A serving robot's battery needs a floor that also guards it from below. 4,000 a year. Positions are x to the rear and y sideways from the point midway between the driven wheels, in mm.

- Six M4 threaded posts end 30 above the floor, at (±89, ±21) and (±160, 0).
- The 3.2 kg battery, 160 x 118, rests centrally on a soft pad.
- Casters swivel at (-146, ±77) and (114, ±102); each sweeps a radius of 44.
- The driven wheels, 140 across, drop out downwards with their axles. They start at y = ±121. Their clamps reach x = ±22 from y = ±84 outward, and the leads hang at y = ±68.
- Skirt screws with 10 mm heads, at (±185, ±52) and (±100, ±144), are driven from below.
- Inside the skirts there is room for an oval of half axes 212 and 187.
- At least 20 clear of the floor, which is mopped.
- The laden robot, 530 N, may ground on the plate's middle. Weight this low is welcome.

The plate must carry a battery, survive grounding and leave everything beneath the robot removable. A flat laser-cut blank does that without a tool.

Grounding sets the thickness. The screws at x = ±89 span 178 mm, so 530 N gives 23.6 N m at the middle, where the plate is 116 mm wide. At 4.76 mm that is 54 MPa; at 2 mm it would be about 305 MPa, and S235 would yield. The extra weight lies where it steadies the robot. The underside stays 25 mm above the floor.

The outline is an ellipse of half axes 206 and 181. Round cuts of 53 mm radius clear the casters by 9 mm. Rectangular cuts, open to the edge, let wheels, clamps and leads drop out. Four of the skirt screws fall within the caster cuts, and the other four get 12 mm holes.

Mopping calls for powder coat. Outline and 12 mm holes are chamfered 0.5 mm on both sides, since the coat thins on sharp edges.

The part in CadQuery (millimetres):

```python
"""Belly plate."""

import math
import cadquery as cq

SKIRT_TABS = [(185, 52), (100, 144)]
CLEAR = {3: 3.4, 4: 4.5, 5: 5.5, 6: 6.6}  # clearance holes, ISO 273
WASHER_WELL = 11
WHEEL_NOTCH = [(30, 66), (75, 117)]  # half length, from y
BELLY = (206, 181)
BELLY_Z = 30
BELLY_T = 4.76
BELLY_SCREW = (89, 21)
BELLY_POST_X = 160
BELLY_CHAMFER = 0.5
BELLY_R = 3  # corners in plan
WHEEL_D = 140
CLAMP = (44, 31.75, 9.53)
CASTER_AT = [(-146, 77), (114, 102)]
CASTER_D = 50  # wheel diameter
CASTER_OFF = 18  # axle behind the swivel axis
PAD = (156, 114, 6)
SIDES = (-1, 1)


def both(points):
    """Each point in plan, left and right."""
    return [(x, s * y) for x, y in points for s in SIDES]


def corners(x, y):
    return both([(-x, y), (x, y)])


BELLY_HOLES = corners(*BELLY_SCREW) + [(s * BELLY_POST_X, 0) for s in SIDES]
BELLY_WAY_D, BELLY_WAYS = WASHER_WELL + 1, both([SKIRT_TABS[0], (-SKIRT_TABS[1][0], SKIRT_TABS[1][1])])  # to the skirts' screws

CASTER_R = CASTER_OFF + CASTER_D / 2 + 10
WHEEL_X, WHEEL_Y = -(WHEEL_D / 2 + 2), WHEEL_NOTCH[1][1]
CLAMP_X, CLAMP_Y = CLAMP[0] / 2 + 2, PAD[1] / 2 + 1


def rim(t):
    """Point of the ellipse at parameter t."""
    return cq.Vector(BELLY[0] * math.cos(t), BELLY[1] * math.sin(t), 0)


def round_centre(t):
    """Centre of a corner round that touches the ellipse at t."""
    normal = cq.Vector(BELLY[1] * math.cos(t), BELLY[0] * math.sin(t), 0).normalized()
    return rim(t) - normal * BELLY_R


def solve(gap, low, high):
    """The t between low (gap < 0) and high (gap > 0) where the gap closes."""
    for _ in range(80):
        middle = (low + high) / 2
        if gap(round_centre(middle)) < 0:
            low = middle
        else:
            high = middle
    return (low + high) / 2


def caster_round(caster, toward):
    """Where the round between a caster's opening and the ellipse touches them: t and point."""
    t = solve(
        lambda c: (c - caster).Length - CASTER_R - BELLY_R,
        math.atan2(caster.y, caster.x),
        toward,
    )
    return t, caster + (round_centre(t) - caster).normalized() * CASTER_R


def corner_arc(t, touch):
    centre = round_centre(t)
    middle = centre + (rim(t) + touch - centre * 2).normalized() * BELLY_R
    return cq.Edge.makeThreePointArc(rim(t), middle, touch)


def rim_arc(start, end):
    return cq.Edge.makeEllipse(*BELLY, angle1=math.degrees(start), angle2=math.degrees(end))


def belly_outline():
    rear, front = [cq.Vector(x, y, 0) for x, y in CASTER_AT]
    down = cq.Vector(0, -CASTER_R, 0)

    t_front, p_front = caster_round(front, 0)
    t_wheel = solve(lambda c: c.x - (WHEEL_X - BELLY_R), math.pi, math.pi / 2)
    p_wheel = cq.Vector(WHEEL_X, round_centre(t_wheel).y, 0)
    t_side, p_side = caster_round(rear, math.pi / 2)
    t_rear, p_rear = caster_round(rear, math.pi)

    notch = [
        cq.Vector(front.x - math.sqrt(CASTER_R**2 - (WHEEL_Y - front.y) ** 2), WHEEL_Y, 0),
        cq.Vector(CLAMP_X, WHEEL_Y, 0),
        cq.Vector(CLAMP_X, CLAMP_Y, 0),
        cq.Vector(-CLAMP_X, CLAMP_Y, 0),
        cq.Vector(-CLAMP_X, WHEEL_Y, 0),
        cq.Vector(WHEEL_X, WHEEL_Y, 0),
        p_wheel,
    ]
    left = [
        rim_arc(0, t_front),
        corner_arc(t_front, p_front),
        cq.Edge.makeThreePointArc(p_front, front + down, notch[0]),
        *[cq.Edge.makeLine(p, q) for p, q in zip(notch, notch[1:])],
        corner_arc(t_wheel, p_wheel),
        rim_arc(t_wheel, t_side),
        corner_arc(t_side, p_side),
        cq.Edge.makeThreePointArc(p_side, rear + down, p_rear),
        corner_arc(t_rear, p_rear),
    ]
    right = [edge.mirror("XZ") for edge in reversed(left)]
    return cq.Wire.assembleEdges(left + [rim_arc(t_rear, 2 * math.pi - t_rear)] + right)


def pins(points, d):
    return (
        cq.Workplane("XY", origin=(0, 0, BELLY_Z - BELLY_T))
        .pushPoints(points)
        .circle(d / 2)
        .extrude(BELLY_T)
    )


def belly_blank():
    """The battery's floor and guard. Casters, hub motors and skirts are unscrewed through its openings."""
    return (
        cq.Workplane("XY")
        .add(belly_outline().translate(cq.Vector(0, 0, BELLY_Z - BELLY_T)))
        .toPending()
        .extrude(BELLY_T)
        .edges("|Z")
        .filter(lambda e: round(abs(e.Center().y), 3) in (CLAMP_Y, WHEEL_Y))
        .fillet(BELLY_R)
        .cut(pins(BELLY_WAYS, BELLY_WAY_D))
    )


# the screw holes stay sharp, all other edges are broken
plate = belly_blank().faces("|Z").edges().chamfer(BELLY_CHAMFER)

result = plate.cut(pins(BELLY_HOLES, CLEAR[4]))
```
